- Sits between a robot's tool flange and the steel end of a torch extension, and centres one on the other.
- Datum: flange face and turn axis.
- Flange, ISO 9409-1-40-4-M6: 50 mm across; recess 25 H7, 6 mm deep; four M6 threads at radius 20 mm, 45° to the axes; one 6 mm dowel at radius 20 mm, 90°.
- Extension end: 56 mm across, seated 7 mm ahead of the flange face, with a 25 mm spigot 2.5 mm long. The same screws and dowel pass on into it.
- Worst moment: 140 N m bending, from the roll drive's peak when the wrist is bent to 90°; 22 N m about the axis.
- Every gram here loads the wrist.
- Arc heat and spatter nearby.
- 300 pieces a year.

Centring is done by the two 25 mm fits. A spigot of 24.96 mm, 4 mm long, enters the flange and stops 2 mm short of the recess's floor, so the faces meet first. On the other side a recess 3 mm deep takes the extension's 2.5 mm spigot for the same reason. Between them 8 mm of solid metal remains.

The body is 7 mm thick, to set the extension's distance, and 56 mm across to match its end. Four 6.6 mm holes let the M6 screws clamp the whole stack. Bending of 140 N m pulls the worst screw by about 140/(2 x 0.020) = 3.5 kN. A reamed 6 mm hole passes the dowel, which keeps the torch's angle.

The disc is only squeezed, so aluminium 6061 is strong enough. It weighs about 45 g, a third of a steel one. It is turned from bar, drilled and reamed, then painted on its rim only. Faces, fits and holes stay bare: paint would fill the 0.04 mm of play at the spigots, and creep under the screws' clamping.

CAD program (OpenSCAD, mm):

```openscad
// Adapter disc. z runs along the turn axis toward the extension, from 0 at the end of the spigot; the flange face is at z = 4.

$fn = 96;

eps = 0.01;
edge = 0.5;

SLIP = 0.04;
CLEAR = 6.6;  // M6
CORNERS = [45, 135, 225, 315];
DOWEL = 6;
TOOL_RADIUS = 20;
TOOL_DOWEL_AT = 90;

spigot_d = 25 - SLIP;
spigot_length = 4;
flange_d = 56;
flange_length = 7;
bore_d = 25;
bore_floor = 8;
top = spigot_length + flange_length;
hole_floor = 3;

// The turned disc, with a chamfer on each edge that stands out.
module turned() {
    spigot_r = spigot_d / 2;
    flange_r = flange_d / 2;
    bore_r = bore_d / 2;

    rotate_extrude()
        polygon([
            [0, 0],
            [spigot_r - edge, 0],
            [spigot_r, edge],
            [spigot_r, spigot_length],
            [flange_r - edge, spigot_length],
            [flange_r, spigot_length + edge],
            [flange_r, top - edge],
            [flange_r - edge, top],
            [bore_r + edge, top],
            [bore_r, top - edge],
            [bore_r, bore_floor],
            [0, bore_floor]
        ]);
}

// A hole through the flange, at an angle on the tool circle.
module flange_hole(size, angle) {
    rotate([0, 0, angle])
        translate([TOOL_RADIUS, 0, hole_floor])
            cylinder(d = size, h = top - hole_floor + eps);
}

difference() {
    turned();
    for (angle = CORNERS)
        flange_hole(CLEAR, angle);
    flange_hole(DOWEL, TOOL_DOWEL_AT);
}
```
